A sander's air motor slides into its housing from below, and this piece keeps it there and carries the pad's shroud. Take the underside of the motor's lower flange as z = 0. The flange is 50 mm across, with a 36 mm hub hanging 4.2 mm below it. The housing offers an M52 x 0.75 internal thread from z = -3.5 to 0.2, with a plain 52.2 mm mouth below it, and ends at z = -5 in a 57 mm neck. A counterweight 45 mm across turns on the axis, up to z = -10.4. The shroud seats at z = -16.5 in a recess 75.2 mm wide and comes with three evenly spaced M3 screws on a 30 mm radius, reaching in 5.8 mm. Two pegs, 3.7 mm thick and 2.2 mm tall, locate it; they stand opposite each other on the same radius, on a line square to the radius of one screw. Air pushes the motor's end plates apart with 754 N, so clamp them with at least twice that. The place is dusty, the ring comes off for service, and 600 are made a year.

The counterweight and the flange leave a narrow band: a 46 mm bore clears the weight by 0.5 mm and still presses on the flange's outer 2 mm.

The M52 x 0.75 thread is 3.7 mm long. At 25 N m it clamps with about 25 / (0.2 x 0.052) = 2.4 kN, three times the push of the air. The shoulder stops 0.2 mm short of the housing's neck, so all of that force goes to the motor. Behind the thread, a 1.5 mm relief takes a thin O-ring that keeps dust out and brakes the ring.

Below the neck the ring flares from 57 to 75 mm to fill the shroud's recess. Its underside has three M3 threads on the 30 mm radius and two 4 mm holes, 5 mm deep, for a face wrench and then the shroud's pegs.

It is turned from 6061-T6 and drilled, then anodised. The alloy suits a piece that rides on the moving head.

The model, in FreeCAD:

```python
"""Lock ring. Here z = 0 is its underside, which lies at z = -16.5 in the brief."""

import math
import FreeCAD as App
import Part
from FreeCAD import Vector

BREAK = 0.4  # cut on the outer and inner edges of the underside
NECK_D = 57
THREAD_LEAD = 0.5  # chamfer at the start of a male thread
RING_THREAD_D = 52
RING_THREAD_H = 5.2
RING_RELIEF = 1.5
RING_RELIEF_D = 50.5
RING_BORE = 46
RING_D = 75
RING_RIM_H = 8
RING_FLARE_H = 3.3
RING_EDGE = 0.5
RING_HOLE_R, RING_WRENCH_D, RING_WRENCH_DEPTH = 30, 4, 5  # for a face wrench and the shroud's pegs
SHROUD_SCREW_D = 3
SHROUD_DRILL = 8


def polar(r, angle):
    return r * math.cos(math.radians(angle)), r * math.sin(math.radians(angle))


SHROUD_SCREWS = [polar(RING_HOLE_R, 90 + 120 * k) for k in range(3)]
WRENCH_HOLES = [(RING_HOLE_R, 0), (-RING_HOLE_R, 0)]
RING_SHOULDER = RING_RIM_H + RING_FLARE_H
RING_H = RING_SHOULDER + RING_THREAD_H
RING_FLARE = [(RING_D / 2, RING_RIM_H - RING_EDGE), (RING_D / 2 - RING_EDGE, RING_RIM_H + 0.2), (NECK_D / 2, RING_SHOULDER)]


def half_section(points):
    """A closed section beside the z axis, to be revolved."""
    corners = [Vector(r, 0, z) for r, z in points]
    return Part.Face(Part.makePolygon(corners + corners[:1]))


bore, rim, thread, relief = RING_BORE / 2, RING_D / 2, RING_THREAD_D / 2, RING_RELIEF_D / 2
section = half_section([(bore, BREAK), (bore + BREAK, 0), (rim - BREAK, 0), (rim, BREAK), *RING_FLARE, (relief, RING_SHOULDER),
                        (relief, RING_SHOULDER + RING_RELIEF), (thread, RING_SHOULDER + RING_RELIEF),
                        (thread, RING_H - THREAD_LEAD), (thread - THREAD_LEAD, RING_H), (bore, RING_H)])
ring = section.revolve(Vector(0, 0, 0), Vector(0, 0, 1), 360)

holes = [Part.makeCylinder(SHROUD_SCREW_D / 2, SHROUD_DRILL, Vector(x, y, 0)) for x, y in SHROUD_SCREWS]
holes += [Part.makeCylinder(RING_WRENCH_D / 2, RING_WRENCH_DEPTH, Vector(x, y, 0)) for x, y in WRENCH_HOLES]
ring = ring.cut(holes)

result = ring
Part.show(result)
```
